- The middle piece of a coupling between a motor shaft and its encoder. It must pass on the angle without backlash, yet let the shafts lie up to 0.2 mm off line.
- Each shaft carries a steel hub with two opposite lugs, 6 mm wide, from radius 7 to 12 mm. The two pairs cross at right angles.
- The hub faces are 5 mm apart. Each lug keeps its full width for 4.7 mm from its hub, then narrows to a point.
- The shafts also move a few tenths of a millimetre endways.
- The encoder is pushed on blind, from behind.
- The chamber round it is 43 mm across.
- 3,000 rpm, up to 105 °C, greased; only the encoder's friction as load.
- 20,000 a year.

No backlash and free sliding pull against each other, so the disc grips the lugs lightly and is soft enough to give. It is moulded in PPSU, which stays stiff at 105 °C and runs on greased steel. Moulding can't hold the fit, so the four slots are milled to size.

They are 5.94 mm wide on 6 mm lugs. Heating by 85 K opens the fit by about 6 × 85 × 45 × 10⁻⁶ = 0.02 mm, so some 0.04 mm of grip remains before tolerances.

A 3.5 mm hole between each two slots leaves flanks 1.6 mm thick that can spring. The slots start at 5.8 mm radius, 1.2 mm inside the lugs, which leaves room to slide.

The disc is 24 mm across, like the lugs, and 4 mm thick, which leaves 1 mm of end play. Lead-ins 0.6 mm deep on both faces help the pointed lugs in.

CAD program (build123d, mm):

```python
"""Coupling disc. Its flanks are milled tight on the lugs, and greased: the disc slides, and stays free of backlash when it is hot."""

from math import radians, tan
from build123d import *

DRAFT = 1
COUPLING_D = 24
LUG_W = 6
LUG_RAMP = 30
LUG_GRIP = 0.06
DISC_T = 4
DISC_ROOT = 5.8
DISC_ROOT_R = 1
DISC_LEAD = 0.6
DISC_HOLE, DISC_HOLE_R = 3.5, 9


def lean(height, angle=DRAFT):
    return height * tan(radians(angle))


stock = 0

width, half = LUG_W - LUG_GRIP, DISC_T / 2
with BuildPart() as disc:
    with BuildSketch(Plane.XY.offset(half)):
        Circle(COUPLING_D / 2)
        with PolarLocations(DISC_ROOT, 4, 45):
            RectangleRounded(COUPLING_D, width - 2 * stock, DISC_ROOT_R, align=(Align.MIN, Align.CENTER), mode=Mode.SUBTRACT)
        # A hole between each two slots lets their flanks spring
        with PolarLocations(DISC_HOLE_R, 4):
            Circle(DISC_HOLE / 2, mode=Mode.SUBTRACT)
    extrude(amount=half)
    # Lead-in on both faces
    with BuildSketch(Plane.XY.offset(DISC_T)):
        with PolarLocations(DISC_ROOT, 4, 45):
            RectangleRounded(COUPLING_D, width + 2 * lean(DISC_LEAD, LUG_RAMP), DISC_ROOT_R, align=(Align.MIN, Align.CENTER))
    extrude(amount=-2 * DISC_LEAD, taper=LUG_RAMP, mode=Mode.SUBTRACT)
    mirror(about=Plane.XY.offset(half))

result = disc.part
```
